The body-side half of a toy robot's left arm carries the whole arm on the torso. Measure inboard from the arm's seam, and radially from the shoulder axis. The torso has an 11.3 mm bearing from 10.8 to 22.8 mm inboard. Beside it, through a 1.6 mm wall, is an arc slot 2.9 mm wide at radius 8.7 that limits the arm's turn. Inside the torso a lever with an 8.3 mm nose, three ramps 2.2 mm high and a spring of 4.6 mm inside diameter is drawn against the arm's end, and must ride up when the arm is forced. The forearm's axis passes 15 mm below the shoulder and rises 10.5° forward. It ends in a hand with a 22 mm flange, 43.2 to 44.5 mm along. A key on the flange's back, at the bottom, 2 mm wide and 1.2 mm high, keeps the hand from turning. The outer arm half closes on the seam with two screw posts, each with a 3.5 mm spigot 0.7 mm high: one on the forearm's axis, 27 mm along, and one 6 mm behind the shoulder axis and 5.5 mm above it. A child may push 30 N sideways at the hand, 63 mm out. 200,000 a year.

Sideways load decides this part: 30 N × 63 mm = 1,890 N mm where the stub leaves the drum. The stub is 11 mm outside with a 6.8 mm core, so the stress is 1,890 / 112 = 17 MPa, moderate for ABS. To spread that load, the stub goes on through the drum as a tube, tied to the drum's wall by four 1.3 mm ribs.

The stub's end has three helical recesses for the lever's ramps, and an 8.4 mm socket for its nose. In the socket stands a 4.4 mm spigot with a 1.8 mm pilot; the spring fits round it, and a screw in it holds lever and spring. A lug on the drum's face, 2.6 mm wide, runs in the torso's arc slot.

The rest is a half shell with 1.4 mm walls and a groove that traps the hand's flange. Two wells take the heads of the screws that close the arm, on the side that faces the body. Stub, sockets and wells all lie along the pull, so the mould is open-and-shut.

The part in CadQuery (millimetres):

```python
"""Left arm inner."""

import math
import cadquery as cq

WALL = 1.6
THIN = 1.3  # wall of small and hidden mouldings
RIB_DRAFT = 0.6
CORNER_R, THIN_CORNER_R = WALL / 2, THIN / 2  # inside corners between walls
PILOT, CLEAR, WELL = 1.8, 2.4, 4.6  # holes for a screw's thread, shank and head
BOSS, WELL_BOSS = 4.4, 6.8
SEAT = 2.2  # plastic under a screw's head at a seam
SPIGOT, SPIGOT_H = 3.5, 0.7  # each post locates in the boss that faces it
SHOULDER_X = 46
STUB_D = 11
STUB_HOLLOW = 15.2
STUB_CORE = 6.8
STUB_RIBS = (100, 165, 260, 335)
ARM_STOP = (8.7, 2.6, 8)
DRUM_R, DRUM_IN, DRUM_OUT, DRUM_FACE_R = 12.3, 10.5, 8.7, 8.3
FOREARM_DROP, FOREARM_RISE = 15, 10.5
FOREARM = (
    cq.Location((0, 0, 0), (1, 0, 0), -FOREARM_RISE)
    * cq.Location((0, 0, -FOREARM_DROP))
    * cq.Location((0, 0, 0), (1, 0, 0), 90)
)  # z runs toward the hand
FOREARM_HEEL, FOREARM_FLARE, FOREARM_END = (7.4, 11.9), 16, (12.6, 39)  # radius and distance
CUFF, WRIST, WRIST_R = 39.8, 46, 11.7
ELBOW_D, ELBOW_AT, ARM_WALL = 13.5, 16, 1.4
HAND_R = 10.3
HAND_FLANGE_R = 11
HAND_FLANGE = (43.2, 44.5)
ARM_POSTS = [(FOREARM * cq.Location((0, 0, 27))).toTuple()[0][1:], (6, 5.5)]
LEVER_X = 18.9
LEVER_HUB_L = 4.1
LOBES, LOBE_RISE, LEVER_NOSE = 3, 2.4, 8.3
DETENT_SPRING_X = 1.9
DETENT_SPRING_L = 7.1


def sin(angle):
    return math.sin(math.radians(angle))


def cos(angle):
    return math.cos(math.radians(angle))


def tan(angle):
    return math.tan(math.radians(angle))


X = cq.Vector(1, 0, 0)


def post(at, way, length, d, draft=RIB_DRAFT):
    """A round peg or hole that is d across where it starts and narrows along way (widens, if the draft is negative)."""
    if draft:
        solid = cq.Solid.makeCone(d / 2, d / 2 - length * tan(draft), length, cq.Vector(*at), way)
    else:
        solid = cq.Solid.makeCylinder(d / 2, length, cq.Vector(*at), way)
    return cq.Workplane(obj=solid)


def stop_arc(x):
    """An arc under the shoulder axis, as wide as an arm's lug, in the plane at x."""
    radius, width, half = ARM_STOP
    low, high = 270 - half, 270 + half
    inner, outer = radius - width / 2, radius + width / 2

    def at(r, angle, along=0):
        return (r * cos(angle) - along * sin(angle), r * sin(angle) + along * cos(angle))

    return (
        cq.Workplane("YZ", origin=(x, 0, 0))
        .moveTo(*at(outer, low))
        .threePointArc(at(outer, 270), at(outer, high))
        .threePointArc(at(radius, high, width / 2), at(inner, high))
        .threePointArc(at(inner, 270), at(inner, low))
        .threePointArc(at(radius, low, -width / 2), at(outer, low))
        .close()
    )


def lobes(x, way, start):
    """Pointed helical lobes round the x axis: they stand on the plane at x and rise along way, the first at the angle start."""
    half, inner, outer = 180 / LOBES, LEVER_NOSE / 2 - 0.5, STUB_D / 2 + 0.5

    def section(angle, high):
        points = [
            cq.Vector(x + way * h, r * cos(angle), r * sin(angle))
            for r, h in ((inner, -0.5), (outer, -0.5), (outer, high), (inner, high))
        ]
        return cq.Wire.makePolygon(points, close=True)

    flanks = [
        cq.Solid.makeLoft([section(start + side * half * k / 6.3, LOBE_RISE * (1 - k / 6.3)) for k in range(7)])
        for side in (-1, 1)
    ]
    lobe = cq.Workplane(obj=flanks[0]).union(cq.Workplane(obj=flanks[1]))
    return [lobe.rotate((0, 0, 0), (1, 0, 0), 360 * k / LOBES) for k in range(LOBES)]


def arm_body(inset):
    """Shoulder drum, elbow and forearm as one solid, drawn in by inset."""
    r, face = DRUM_R - inset, DRUM_OUT - inset
    end, (front, back) = (FOREARM_END[0] - inset, FOREARM_END[1]), HAND_FLANGE[::-1]
    if inset >= THIN:  # the hand's flange lies in a groove
        wrist = [
            (end[0], 41.5),
            (9.8, 41.8),
            (9.8, back - 0.1),
            (HAND_FLANGE_R + 0.1, back - 0.02),
            (HAND_FLANGE_R + 0.1, front + 0.03),
            (HAND_R + 0.1, front + 0.08),
            (HAND_R + 0.1, WRIST + 1),
            (0, WRIST + 1),
        ]
    elif inset:
        wrist = [(WRIST_R - 0.1, front), (HAND_R + 0.1, WRIST - 0.5), (HAND_R + 0.1, WRIST + 40), (0, WRIST + 40)]
    else:
        wrist = [
            (end[0] - 0.4, CUFF - 0.4),
            (end[0], CUFF),
            (WRIST_R + 0.5, WRIST - 1.2),
            (WRIST_R - 0.3, WRIST - 0.1),
            (0, WRIST + 0.6),
        ]

    def heel(angle):
        radius = FOREARM_HEEL[0] - inset
        return (radius * cos(angle), FOREARM_HEEL[1] + radius * sin(angle))

    forearm = (
        cq.Workplane("XZ")
        .moveTo(0, FOREARM_HEEL[1] - FOREARM_HEEL[0] + inset)
        .threePointArc(heel(-(90 + FOREARM_FLARE) / 2), heel(-FOREARM_FLARE))
        .tangentArcPoint(end, relative=False)
    )
    for point in wrist:
        forearm = forearm.lineTo(*point)
    forearm = forearm.close().revolve(360, (0, 0, 0), (0, 1, 0)).rotate((0, 0, 0), (0, 0, 1), -120)

    corners = [
        (0, DRUM_IN - inset),
        (r - 0.3, DRUM_IN - inset, max(1.8 - inset, CORNER_R)),
        (r, 0),
        (r - 0.2, 3.6 - face, 4 - inset),
        (DRUM_FACE_R - inset / 2, -face, 2 - inset),
        (0, -face),
    ]  # a third number rounds that corner
    drum = cq.Sketch().polygon([c[:2] for c in corners] + [corners[0][:2]])
    for corner in corners:
        if len(corner) > 2:
            nearest = cq.selectors.NearestToPointSelector((corner[0], corner[1], 0))
            drum = drum.vertices(nearest).fillet(corner[2]).reset()

    elbow = cq.Vector(*(FOREARM * cq.Location((0, 1, ELBOW_AT))).toTuple()[0])
    return (
        cq.Workplane("YX")
        .placeSketch(drum)
        .revolve(360, (0, 0, 0), (0, 1, 0))
        .union(cq.Workplane(obj=forearm.val().moved(FOREARM)))
        .union(
            cq.Workplane(cq.Plane((0, 0, 0), (-1, 0, 0), elbow))
            .circle(ELBOW_D / 2 - inset)
            .extrude(elbow.Length)
        )
    )


stub_end, spigot_end = SHOULDER_X - LEVER_X - LEVER_HUB_L, SHOULDER_X - LEVER_X - DETENT_SPRING_X
socket = spigot_end - DETENT_SPRING_L - 1.4  # floor of the socket for the lever's nose

# notch for the hand's key
notch = (
    cq.Workplane(cq.Plane(FOREARM))
    .workplane(offset=41)
    .center(0, -(HAND_FLANGE_R + 0.05 + 9) / 2)
    .rect(2.2, HAND_FLANGE_R + 0.05 - 9)
    .extrude(HAND_FLANGE[0] - 41)
)
side = cq.Workplane("XY").box(100, 200, 300, centered=(False, True, False)).translate((0, 0, -100))
arm = arm_body(0).cut(arm_body(ARM_WALL)).cut(notch).intersect(side)
clip = arm_body(ARM_WALL / 2)

# the stub goes on through the drum as a tube, tied to its wall by ribs
floor = DRUM_IN - ARM_WALL
arm = arm.union(post((DRUM_IN - 0.5, 0, 0), -X, DRUM_IN - 2, STUB_D - 0.6))
arm = arm.edges(
    cq.selectors.BoxSelector((floor - 0.1, -6, -6), (floor + 0.1, 6, 6), boundingbox=True)
).fillet(CORNER_R)
rib_foot = STUB_CORE / 2 + 0.6
rib = (
    cq.Workplane(cq.Plane((DRUM_IN - 0.5, 0, 0), (0, 1, 0), (-1, 0, 0)))
    .center((rib_foot + DRUM_R) / 2, 0)
    .rect(DRUM_R - rib_foot, 1.3)
    .extrude(DRUM_IN - 2, taper=RIB_DRAFT)
)
for angle in STUB_RIBS:
    arm = arm.union(rib.rotate((0, 0, 0), (1, 0, 0), angle).intersect(clip))
arm = (
    arm.edges()
    .filter(lambda e: e.geomType() == "LINE" and abs(e.Center().x - floor) < 0.01)
    .fillet(THIN_CORNER_R)
)

# each boss stands on the seam at x = 0 and grows toward the wall: it takes a screw's head
for y, z in ARM_POSTS:
    arm = arm.union(post((0, y, z), X, 14, WELL_BOSS, -RIB_DRAFT).intersect(clip))

arm = (
    arm.union(post((DRUM_IN - 0.5, 0, 0), X, stub_end - DRUM_IN + 0.3, STUB_D))
    .union(post((DRUM_IN, 0, 0), X, 0.5, STUB_D + 0.9, 45))
    .union(stop_arc(DRUM_IN - 0.5).extrude(4.5, taper=RIB_DRAFT))
    .cut(post((socket, 0, 0), X, 8, LEVER_NOSE + 0.1, -RIB_DRAFT))
)
for lobe in lobes(stub_end, -1, 90):
    arm = arm.cut(lobe)
arm = (
    arm.union(post((socket, 0, 0), X, spigot_end - socket, BOSS))
    .cut(post((1, 0, 0), X, STUB_HOLLOW - 1, STUB_CORE))
    .cut(post((spigot_end, 0, 0), -X, 8, PILOT))
)

for y, z in ARM_POSTS:
    arm = (
        arm.cut(post((SEAT, y, z), X, 15, WELL, -RIB_DRAFT))
        .cut(post((-1, y, z), X, SEAT + 2, CLEAR, 0))
        .cut(post((-1, y, z), X, SPIGOT_H + 1.1, SPIGOT + 0.2, 0))
    )

result = arm.mirror("YZ")
```
